This is the main half of the insulating housing of a 25 mm wide, 1000 V terminal block; it also clips the block to a rail 35 mm wide and 7.5 mm high with 1 mm lips, and a screwdriver must release it. From the rail's centre line at the panel (y along the cables, z up), the halves meet at mid-width and enclose a copper insert 20.2 wide, its sides sloping in at 45° below z 32.4, 76 long at its underside at z 25.6 and 86 long near z 49, with 8.2 mm bores at y ±33, z 54, and with windows in both side walls for the housing's keys and cable stop, up to z 35.7, 10.8 long at y ±22.4 and 3.6 long at y 0; two levers with 9.4 mm bores and 16.5 mm hubs at y ±21, z 84.5; 15 mm conductors entering from both ends over a floor at z 27.5; and a 2.3 mm test pin at 40° in the seam plane at each end. Lever pivots take 500 N briefly, cables pull with 351 N, creepage must reach 14 mm, and 100,000 are needed a year.

The half is moulded in flame-retardant PA6 and drawn along the rail. Entries and test sockets lie open to the seam, so the mould needs no slide.

Side walls of 2.2 mm leave 10.3 mm from the seam, 0.2 mm more than half the insert. Half journals of 9.2 mm carry the levers, and 6.2 mm pegs tie them to the other half. Spigots of 7.8 mm enter the insert's bores. Tongues 6 mm high lengthen the creepage path through the seam.

One side of the foot is a fixed hook. On the other, a catch hangs on two straps, 1.2 mm thick and 17.6 mm long, so it moves level. It reaches 1.9 mm behind the lip; clipping on strains the straps by 3 x 1.2 x 1.9 / 17.6² = 2.2%, and slightly more at their narrower roots. The foot runs 7.4 mm past the seam, which makes the catch 19.9 mm wide. Its long tail gives the screwdriver a hold.

CAD program (FreeCAD, mm):

```python
"""Housing body."""

import FreeCAD as App
import Part
from FreeCAD import Vector
from math import cos, radians, sin, tan

DRAFT, CORNER_R, LEAD_IN = 0.5, 0.4, 0.5
RAIL_H = 7.5
HALF_W, END, WALL = 12.5, 52.75, 2.2
ROOM = HALF_W - WALL  # seam to the inside of a side wall
CHEEK = 8.5  # seam to the faces that guide levers and springs
LAP_X, LAP_Z = 7.5, 17  # the foot reaches past the seam, behind the closure's skirt
LEVER_AT, LEVER_JOURNAL, LEVER_SEAT = (21, 84.5), 9.2, 85
SPRING_AT, SPIGOT_D, SPIGOT_L = (33, 54), 7.8, 4.8  # spigots enter the springs' steel axles
JOURNAL_CORE, CORE_DEPTH, DIMPLE = 6.5, 5.5, 8.5
PEGS, PEG_L, PEG_PLAY = [((43.4, 68.7), 3, 3), (LEVER_AT, 6.4, 3.6)], 5, 0.2  # place, socket, core; the large ones join the half journals
BLIND_AT, BLIND_D, BLIND_WALL = (37.7, 23.5), 3.6, 1.4
SNAPS = [((40.5, 18), 0, 7, 4, 1.2), ((44.7, 77.5), 90, 5.6, 2.6, -1)]  # window: place, turn, length, width; where its arm begins
SNAP_T, SNAP_BARB = 1.5, 0.7
FRONT = 45.3  # the wall under the lever's head
MARKER_SEAT = [(0, 100), (4.7, 100), (4.7, 98.7), (7, 98.7), (6.7, 97), (15.3, 97), (15, 98.7), (17.4, 98.7), (17.4, 100.9)]
SHOULDER = [MARKER_SEAT[-1], (37, 98.3), (END, 90.5)]
TICKS, TICK_W = [(36.4, 98.5), (37.8, 98), (39.2, 97.5)], 0.6  # on cheeks and lever; they line up when it is closed
LEVER_WINDOW = [(19.5, 103), (19.5, 90), (40, LEVER_SEAT), (FRONT, LEVER_SEAT), (FRONT, 78), (55, 78), (55, 103)]
END_RECESS = [(55, 79.4), (42.2, 79.4), (42.2, 71.8), (44.5, 71.8), (46.3, 70), (46.3, 67.3), (44.5, 65.6), (42.2, 65.6), (42.2, 63.2), (46.2, 58.2),
              (47.6, 58.2), (52.3, 62.4), (52.3, 50), (55, 50)]  # round the peg boss and the test socket
ROOF = [(0, 98.2), (2.9, 98.2), (5, 95.5), (15.6, 95.5), (17, 97.2), (18, 97.4), (19.2, 99.2), (28, 98.5), (36, 96.5), (42.5, 93.8)]
DETENT_RIB = [(42.5, 81.5), (37.4, 74.8), (38.3, 72.5)]  # the lever's bead clicks past it
BACK_WALL = [(38.3, 62.2), (40.9, 59.6), (42.4, 56.5), (42.4, 51), (43.3, 49.4), (39.4, 46.1), (38.2, 45.6)]  # cradles the springs
BED = [(38.2, 25.5), (0, 25.5)]  # under the busbar
TONGUE = [(40.2, 72), (40.2, 63.2), (44.5, 58), (44.5, 52.3)]
TONGUE_T = 1.2
TONGUE_H = 6
FUNNEL = [(38, 44.7), (43, 44.7), (52.3, 51), (55, 51), (55, 21.3), (50, 21.3), (41, 27.7), (38, 27.7)]
THROAT = [(37, 8.1, 25.3), (39, 8.1, 25.3), (56, 11.5, 4)]  # y, half width, z of the V's apex
UNDER_FUNNEL = [(50.9, 19.5), (49.6, 19.5), (40.6, 25.9), (39.8, 25.9), (39.8, 23)]
PAWL_STOP_Z, PAWL_STOP = 66, (9.3, 1.8)  # both pawls rest against this bar
KEY_Y, KEY, KEY_TOP, CABLE_STOP = 22.4, (10.4, 11), 35.5, (3.2, 4)  # bosses that key the busbar; the post between the cables' ends
POCKETS = [([(46.6, 80.8), (51, 80.8), (51, 89.5), (46.6, 91.8)], 2.9),
           ([(44, 48.6), (51, 53.4), (51, 59), (44, 52.6)], 5),
           ([(46.4, 50.5), (50.8, 53.5), (50.8, 58.6), (46.4, 54.6)], 8.6),  # its deeper part
           ([(26.4, 32.6), (19.8, 32.6), (18.4, 29.2), (20, 27), (25.2, 26.6)], 3.1)]
GUIDE_ARC, GUIDE_FOOT, GUIDE_DEPTH = [(5.7, 68.5), (14, 67), (22.3, 62)], [(21.5, 60.5), (14.7, 60), (14.7, 55.3), (5.7, 55.3)], 2.4
GUIDE_RIB_AT, GUIDE_RIB = (-9, 55), (2.4, 10)
RIDGE_NOTCH_AT, RIDGE_NOTCH = (HALF_W, 1, MARKER_SEAT[0][1]), (5.6, 3.5, 1.4)
GROOVES = [[(39.5, 26.8), (39.5, 56.5), (50.7, 68.3)], [(41.8, 23.3), (41.8, 55.7), (50.7, 65.2)], [(44.3, 55.2), (50.7, 62)], [(44.1, 23.3), (44.1, 47.2)]]
EXTRA_GROOVE, GROOVE_DEPTHS = [(-46.4, 23.3), (-46.4, 48.6)], [(0.5, 70), (1.1, 43)]  # depth, up to z
GROOVE_W = 1  # the thinnest blade of a mould
RECESS, FOOT_Z, NOTCH_Y, NOTCH_Z, HEEL_Z, TOE, HOOK_Z = 17.65, 2, 19, 11, 12, 50.5, RAIL_H - 1.6
FIXED_HOOK = [(-17, FOOT_Z), (-15.9, 4.8), (-15.9, HOOK_Z), (-RECESS, HOOK_Z), (-RECESS, RAIL_H), (-12.5, RAIL_H), (-11.5, NOTCH_Z)]
STRAP_T, STRAP_Y, STRAP_ROOT, TAIL_Z, GRIP = 1.2, 28, 23, 5.4, 0.95
CATCH = [(12.4, NOTCH_Z), (13, RAIL_H), (15.5, RAIL_H), (15.3, STRAP_ROOT), (RECESS, STRAP_ROOT), (RECESS, HOOK_Z + GRIP), (RECESS - GRIP, HOOK_Z),
         (15.6, HOOK_Z), (15.6, 5.3), (17.8, FOOT_Z), (TOE, FOOT_Z), (TOE, 9), (48.5, 9), (48.5, TAIL_Z), (STRAP_Y, TAIL_Z), (STRAP_Y, STRAP_ROOT),
         (30.5, STRAP_ROOT), (31.2, 13), (TOE, 13)]
STRAP_GAP = [(RECESS + STRAP_T, TAIL_Z), (STRAP_Y - STRAP_T, TAIL_Z), (STRAP_Y - STRAP_T, STRAP_ROOT), (RECESS + STRAP_T, STRAP_ROOT)]
PLUG_TILT = 40
PLUG_OFF = 10.55
PIN_D = 2.3
PLUG_SEAT = 13
PIN_TIP = 1.2
COLLAR_D = 5.2
PLUG_AT = Vector(0, SPRING_AT[0] + PLUG_OFF * sin(radians(PLUG_TILT)), SPRING_AT[1] - PLUG_OFF * cos(radians(PLUG_TILT)))
HUB_R = 6.8


def flipped(points):
    """The same points at the other end, in the order that continues an outline."""
    return [(-y, z) for y, z in reversed(points) if y]


def whole(points):
    return [p for p in points if p[0]] + flipped(points)


def both(point):
    return [point, (-point[0], point[1])]


def face(x, corners):
    """A face in the plane at x. A corner is a point (y, z) or a list of three points on an arc."""
    corners = [c if isinstance(c, list) else [c] for c in corners]
    edges = []
    for corner, following in zip(corners, corners[1:] + corners[:1]):
        points = [Vector(x, *p) for p in corner]
        if len(points) == 3:
            edges.append(Part.Arc(*points).toShape())
        edges.append(Part.LineSegment(points[-1], Vector(x, *following[0])).toShape())
    return Part.Face(Part.Wire(edges))


def rounded(points, r=CORNER_R):
    """The corners of a polygon, each with a radius."""
    corners = []
    for a, b, c in zip(points[-1:] + points[:-1], points, points[1:] + points[:1]):
        b = Vector(*b)
        u, v = (Vector(*a) - b).normalize(), (Vector(*c) - b).normalize()
        half = u.getAngle(v) / 2
        middle = (u + v).normalize()
        arc = [b + u * (r / tan(half)), b + middle * (r / sin(half) - r), b + v * (r / tan(half))]
        corners.append([(p.x, p.y) for p in arc])
    return corners


def track(path, width):
    """The corners of a slot along a path, with round ends and joints."""
    r = width / 2
    loop = path + path[-2:0:-1]  # there and back, with the outline on the right
    corners = []
    for a, b, c in zip(loop[-1:] + loop[:-1], loop, loop[1:] + loop[:1]):
        b = Vector(*b)
        u, v = (b - Vector(*a)).normalize(), (Vector(*c) - b).normalize()
        m, n = Vector(u.y, -u.x, 0), Vector(v.y, -v.x, 0)
        if u.x * v.y - u.y * v.x > -1e-9:
            arc = [b + m * r, b + (u - v).normalize() * r, b + n * r]
            corners.append([(p.x, p.y) for p in arc])
        else:
            p = b + (m + n) * (r / (1 + m.dot(n)))
            corners.append((p.x, p.y))
    return corners


def drafted(profile, length, taper=DRAFT):
    """A face extruded along x. The draft narrows it and widens its holes."""
    inset = abs(length) * tan(radians(taper))

    def loft(wire, growth):
        end = wire.makeOffset2D(growth, 2).Wires[0].translated(Vector(length, 0, 0))
        return Part.makeLoft([wire, end], True, True)

    outer = profile.OuterWire
    solid = loft(outer, -inset)
    for wire in profile.Wires:
        if not wire.isSame(outer):
            solid = solid.cut(loft(wire, inset))
    return solid


def outline(foot, gap):
    corners = [flipped(SHOULDER), *flipped(MARKER_SEAT[:-1]), *MARKER_SEAT[1:-1], SHOULDER,
               (END, 16), (TOE, 14), *reversed(foot), (-NOTCH_Y, FOOT_Z), (-END, HEEL_Z)]
    return face(0, corners).cut(face(0, gap)).Faces[0]


BODY_OUTLINE = outline(FIXED_HOOK + CATCH, STRAP_GAP)
HEEL_ROOM = flipped(UNDER_FUNNEL) + [(-50.9, 13.4), (-20.8, 4.4)]  # the foot is cored from the seam
BODY_ROOMS = [HEEL_ROOM + [(-19.5, 4.4), (-19.5, 9.3), (-13.8, 9.3), (-12.8, 12.8), (13.6, 12.8), (13.6, 23)],
              [(32.5, 23), (32.8, 14.6), (49, 14.6), (50.9, 16.6)] + UNDER_FUNNEL]


def funnel():
    sections = []
    for y, half, apex in THROAT:
        points = [(0, apex), (half, apex + half), (half, 60), (0, 60), (0, apex)]
        sections.append(Part.makePolygon([Vector(x, y, z) for x, z in points]))
    hollow = Part.makeLoft(sections, True, True).common(drafted(face(0, FUNNEL), ROOM))
    return [hollow, hollow.mirror(Vector(0, 0, 0), Vector(0, 1, 0))]


def rooms(foot_rooms):
    """What is hollow in a housing half: clamp room, end recesses, foot, lever windows, funnels."""
    deep = [whole(ROOF + DETENT_RIB + BACK_WALL + BED), END_RECESS, flipped(END_RECESS), *foot_rooms]
    hollow = [drafted(face(0, rounded(room)), ROOM) for room in deep]
    hollow += [drafted(face(0, window), CHEEK) for window in (LEVER_WINDOW, flipped(LEVER_WINDOW))]
    return hollow + funnel()


def studs(x, at, d, length, taper=DRAFT):
    """A round post with a lead-in at each end of the block, from x toward -x; also the core pin of a hole."""
    posts = []
    for y, z in both(at):
        post = Part.makeCone(d / 2, d / 2 - length * tan(radians(taper)), length, Vector(x, y, z), Vector(-1, 0, 0))
        tip = [e for e in post.Edges if abs(e.CenterOfMass.x - (x - length)) < 0.01]
        posts.append(post.makeChamfer(LEAD_IN, tip))
    return posts


def tongues(width):
    return [face(0, track(path, width)) for path in (TONGUE, flipped(TONGUE))]


def test_sockets():
    """For a 2.3 mm plug."""
    axis = Vector(0, cos(radians(PLUG_TILT)), sin(radians(PLUG_TILT)))
    sockets = []
    for d, start in [(PIN_D + 0.2, PIN_TIP - 0.2), (COLLAR_D + 0.3, PLUG_SEAT)]:
        socket = Part.makeCylinder(d / 2, PLUG_SEAT, PLUG_AT + axis * start, axis)
        sockets += [socket, socket.mirror(Vector(0, 0, 0), Vector(0, 1, 0))]
    return sockets


def shell(profile, foot_rooms):
    """What the two housing halves share, from the seam toward +x."""
    guides = [[GUIDE_ARC, *GUIDE_FOOT], [flipped(GUIDE_ARC), *flipped(GUIDE_FOOT)]]
    half = drafted(profile, HALF_W).cut(rooms(foot_rooms))

    # Lever journals, spigots, bosses behind the blind holes, stops of pawls and cables
    posts = studs(ROOM, LEVER_AT, LEVER_JOURNAL, ROOM)
    posts += studs(ROOM, SPRING_AT, SPIGOT_D, SPIGOT_L)
    posts += studs(ROOM, BLIND_AT, BLIND_D + 2 * BLIND_WALL, SPIGOT_L)
    reach = (PAWL_STOP[0] - PAWL_STOP[1]) / 2
    pawl_stop = track([(-reach, PAWL_STOP_Z), (reach, PAWL_STOP_Z)], PAWL_STOP[1])
    y, z = CABLE_STOP[0] / 2, KEY_TOP - CABLE_STOP[1]
    cable_stop = rounded([(-y, z), (y, z), (y, KEY_TOP), (-y, KEY_TOP)])
    posts += [drafted(face(ROOM, stop), -ROOM) for stop in (pawl_stop, cable_stop)]
    half = half.fuse(posts).removeSplitter()

    # Thrust rings of the levers, spring guides, busbar keys
    pads = [face(ROOM, guide).makeOffset2D(1.1, 2).extrude(Vector(CHEEK - ROOM, 0, 0)) for guide in guides]
    for y, z in both(LEVER_AT):
        pads.append(Part.makeCylinder(HUB_R, ROOM - CHEEK, Vector(CHEEK, y, z), Vector(1, 0, 0)))
    for y, z in both((KEY_Y, KEY_TOP)):
        pads.append(Part.makeBox(ROOM - CHEEK, KEY[0], KEY[1], Vector(CHEEK, y - KEY[0] / 2, z - KEY[1])))
    half = half.fuse(pads).removeSplitter()

    # Side face: cored journals, blind holes, pockets, grooves
    for at, d in [(LEVER_AT, JOURNAL_CORE), (SPRING_AT, JOURNAL_CORE), (BLIND_AT, BLIND_D)]:
        half = half.cut(studs(HALF_W, at, d, CORE_DEPTH, taper=4 if at == SPRING_AT else DRAFT))
    half = half.cut([Part.makeCone(JOURNAL_CORE / 2 - 0.2, DIMPLE / 2, 2.5, Vector(HALF_W - 2.5, y, z), Vector(1, 0, 0))
                     for y, z in both(LEVER_AT)])
    for pocket, depth in POCKETS:
        half = half.cut([drafted(face(HALF_W, rounded(p)), -depth) for p in (pocket, flipped(pocket))])
    rib = Part.makeBox(2 * HALF_W, GUIDE_RIB[0], GUIDE_RIB[1],
                       Vector(0, GUIDE_RIB_AT[0] - GUIDE_RIB[0] / 2, GUIDE_RIB_AT[1] - GUIDE_RIB[1] / 2))
    half = half.cut([face(HALF_W, guide).extrude(Vector(-GUIDE_DEPTH, 0, 0)).cut(rib) for guide in guides])
    for depth, top in GROOVE_DEPTHS:
        grooves = [face(HALF_W, track(path, GROOVE_W)).extrude(Vector(-depth, 0, 0))
                   for path in GROOVES + [flipped(g) for g in GROOVES] + [EXTRA_GROOVE]]
        below = Part.makeBox(2 * HALF_W, 2 * END, top, Vector(0, -END, 0))
        half = half.cut(Part.makeCompound(grooves).common(below))
    half = half.cut(Part.makeCylinder(1, 1, Vector(HALF_W, 0, SPRING_AT[1]), Vector(-1, 0, 0)))
    depth = HALF_W - CHEEK + 0.5
    half = half.cut([Part.makeCone(TICK_W / 2, TICK_W / 2 - depth * tan(radians(DRAFT)), depth, Vector(HALF_W, y, z), Vector(-1, 0, 0))
                     for tick in TICKS for y, z in both(tick)])
    return half.removeSplitter()


def at_snaps(x, span):
    """A rectangle at each of the four snaps. span turns a snap's sizes into (from, to, width) along its window."""
    faces = []
    for (y, z), turn, *sizes in SNAPS:
        start, end, width = span(*sizes)
        c, s = cos(radians(turn)), sin(radians(turn))
        corners = [(y + u * c - v * s, z + u * s + v * c)
                   for u, v in [(start, -width / 2), (end, -width / 2), (end, width / 2), (start, width / 2)]]
        faces += [face(x, corners), face(x, flipped(corners))]
    return faces


def barb_windows():
    """The ways through the side wall to the backs of the barbs."""
    windows = at_snaps(HALF_W, lambda length, width, arm: (-length / 2, arm + 0.2, width))
    return [drafted(window, -(HALF_W + ROOM + 0.05)) for window in windows]


body = shell(BODY_OUTLINE, BODY_ROOMS)

# The foot runs on under the closure
below = Part.makeBox(2 * LAP_X, 3 * END, 2 * LAP_Z, Vector(-LAP_X, -1.5 * END, -LAP_Z))
lap = BODY_OUTLINE.common(below).cut([face(0, room) for room in BODY_ROOMS])
body = body.fuse([drafted(part, 0.1 - LAP_X) for part in lap.Faces]).removeSplitter()

# Seam tongues, and locating pegs that are cored from outside
body = body.fuse([drafted(tongue, -TONGUE_H) for tongue in tongues(TONGUE_T)])
for at, socket, core in PEGS:
    body = body.fuse(studs(0, at, socket - PEG_PLAY, PEG_L))
    body = body.cut(studs(HALF_W, at, core, HALF_W + (PEG_L - 2 if core < socket else -2)))
body = body.cut(test_sockets())

# Snap arms, buttressed as far as the seam, with their lead-ins and barbs
buttresses = at_snaps(ROOM, lambda length, width, arm: (arm + 0.5, arm + SNAP_T + 2, width - 0.8))
body = body.fuse([drafted(buttress, 0.2 - ROOM) for buttress in buttresses])
arms = at_snaps(ROOM, lambda length, width, arm: (arm - SNAP_BARB - 0.2, arm + SNAP_T + 0.2, width - 0.4))
body = body.fuse([drafted(arm, 0.2 - ROOM - HALF_W) for arm in arms]).removeSplitter()
lead_ins = at_snaps(-HALF_W, lambda length, width, arm: (arm - 5, arm + 0.5, width + 4))
body = body.cut([drafted(lead_in, 1.5, taper=45) for lead_in in lead_ins])
body = body.cut(barb_windows())

# Notch in the top ridge
body = body.cut(Part.makeBox(*RIDGE_NOTCH, Vector(*RIDGE_NOTCH_AT) - Vector(*RIDGE_NOTCH) * 0.5))

result = body.removeSplitter()
Part.show(result)
```
